Needed: 5,000 a year of the end piece through which the rod of a 16 mm air cylinder leaves. Depths in mm from the housing's front face.

- The housing has a 17 bore to 4.8 deep, a 30° cone and a 16.5 seat beyond.
- Inner face 9.5 deep; a 17x1 circlip outside it, inner side 2.4 deep. Allow 0.25 of inward movement for fitting the circlip.
- O-ring 14x1.3 in the 16.5 seat, ending before an air way 10.2 deep.
- Rod: 7.96 diameter, sliding 40 mm.
- It carries a pressed bronze bush 8x10x4, and a rod seal with wiper 8x11.5x4 that needs a groove 11.5 by 3.2 and is fitted from outside.
- A buffer ring snaps on from inside: bore 11.8 for 1.1, then 12.5; height 4, of which 2 may be compressed.
- Loads: 10 bar, and 700 N through the buffer. Dusty air, -5 to 60 °C.

The bush must be true to the outside, or the rod will rub on one side of its seal. I turn the outside, bush seat and seal groove in one chucking, in 6061-T6, and hold the seat within 0.02 mm. Anodising follows.

Bush and seal sit one behind the other. The bush has a 10 mm seat, 4 mm deep from the nose. A 1.1 mm shoulder with an 8.5 mm passage separates it from the seal groove, and the rod never touches the aluminium. The seal snaps in behind a lip of 10.1 mm bore and 0.8 mm length, so no extra retainer is needed.

The O-ring groove lies over the end of the bush and the shoulder, with at least 2.2 mm of wall to the bush seat and the passage, and ends where the seal groove begins. There the corners of the two grooves leave only 1.45 mm, the thinnest wall under the O-ring. That ring has a section of 59 mm²; 700 N and 10 bar together put about 15 N/mm² on it, against some 240 at which 6061-T6 yields, so it holds.

The 16.9 mm collar stops on the housing's cone after 0.25 mm. A 12.5 mm barb on the 2 mm nose holds the buffer.

CAD program (FreeCAD, mm):

```python
"""Front cap."""

import math
import FreeCAD as App
import Part
from FreeCAD import Vector

LEAD_ANGLE = 30  # lead-ins for seals and press fits
EDGE = 0.3
CLIP_BORE = 17
CLIP_BORE_DEPTH = 4.8
CAP_SEAT = 16.5
CAP_DEPTH = 9.5  # from each end face to the inner face of its cap, which the air holds on the circlip
CAP_PLAY = 0.25  # a cap goes this much further in, to a cone, so that the circlip always enters
FRONT_CLIP_DEPTH = 1.4
CLIP_T = 1
COLLAR_D, CAP_D = CLIP_BORE - 0.1, CAP_SEAT - 0.05
ORING_GROOVE_D, ORING_GROOVE_W, ORING_AT = 14.4, 1.8, 2.2
NOSE_D, NOSE_L, BARB_D, BARB_L = 11.8, 2, 12.5, 0.8  # the bumper snaps over the barb
NOSE_BORE = 10
FRONT_FLANGE = CAP_DEPTH - FRONT_CLIP_DEPTH - CLIP_T
BUSH_L = 4
ROD_PASSAGE = 8.5
SEAL_GROOVE_D, SEAL_GROOVE_W, SEAL_LIP_BORE, SEAL_LIP_L = 11.5, 3.2, 10.1, 0.8  # for a rod seal and wiper 8 x 11.5 x 4
SEAL_GROOVE_Z = -FRONT_FLANGE + SEAL_LIP_L


def lead(rise):
    """Length of a lead-in cone that rises so much a side."""
    return rise / math.tan(math.radians(LEAD_ANGLE))


def half_section(*corners):
    """A half section about Z, from corners (diameter, z)."""
    points = [Vector(d / 2, 0, z) for d, z in corners]
    return Part.Face(Part.makePolygon(points + points[:1]))


def band(inside, outside, z, width):
    """The half section of a ring or groove."""
    return half_section((inside, z), (outside, z), (outside, z + width), (inside, z + width))


def revolve(section):
    return section.revolve(Vector(0, 0, 0), Vector(0, 0, 1), 360)


def cap_outline(flange):
    """The outside of a cap from its nose to its outer face; z = 0 is the face under the bumper."""
    barb = (BARB_D - NOSE_D) / 2
    collar = CAP_DEPTH + CAP_PLAY - CLIP_BORE_DEPTH - lead((CLIP_BORE - COLLAR_D) / 2)
    return [(NOSE_D, NOSE_L), (BARB_D, NOSE_L - lead(barb)), (BARB_D, NOSE_L - BARB_L), (NOSE_D, NOSE_L - BARB_L), (NOSE_D, 0),
            (CAP_D - 2 * EDGE, 0), (CAP_D, -lead(EDGE)), (CAP_D, lead((COLLAR_D - CAP_D) / 2) - collar), (COLLAR_D, -collar), (COLLAR_D, -flange)]


def oring_groove():
    return band(ORING_GROOVE_D, CAP_SEAT, -ORING_AT - ORING_GROOVE_W / 2, ORING_GROOVE_W)


cap = revolve(half_section((0, NOSE_L), *cap_outline(FRONT_FLANGE), (0, -FRONT_FLANGE)))
cap = cap.cut(revolve(oring_groove()))
cap = cap.cut(Part.makeCylinder(ROD_PASSAGE / 2, FRONT_FLANGE + NOSE_L, Vector(0, 0, -FRONT_FLANGE)))
cap = cap.cut(Part.makeCylinder(NOSE_BORE / 2, BUSH_L, Vector(0, 0, NOSE_L - BUSH_L)))
cap = cap.cut(Part.makeCone(NOSE_BORE / 2, NOSE_BORE / 2 + EDGE, EDGE, Vector(0, 0, NOSE_L - EDGE)))
# The rod seal snaps in behind a lip
cap = cap.cut(revolve(band(0, SEAL_GROOVE_D, SEAL_GROOVE_Z, SEAL_GROOVE_W)))
cap = cap.cut(Part.makeCylinder(SEAL_LIP_BORE / 2, SEAL_LIP_L, Vector(0, 0, -FRONT_FLANGE)))
cap = cap.cut(Part.makeCone(SEAL_LIP_BORE / 2 + EDGE, SEAL_LIP_BORE / 2, EDGE, Vector(0, 0, -FRONT_FLANGE)))

result = cap
Part.show(result)
```
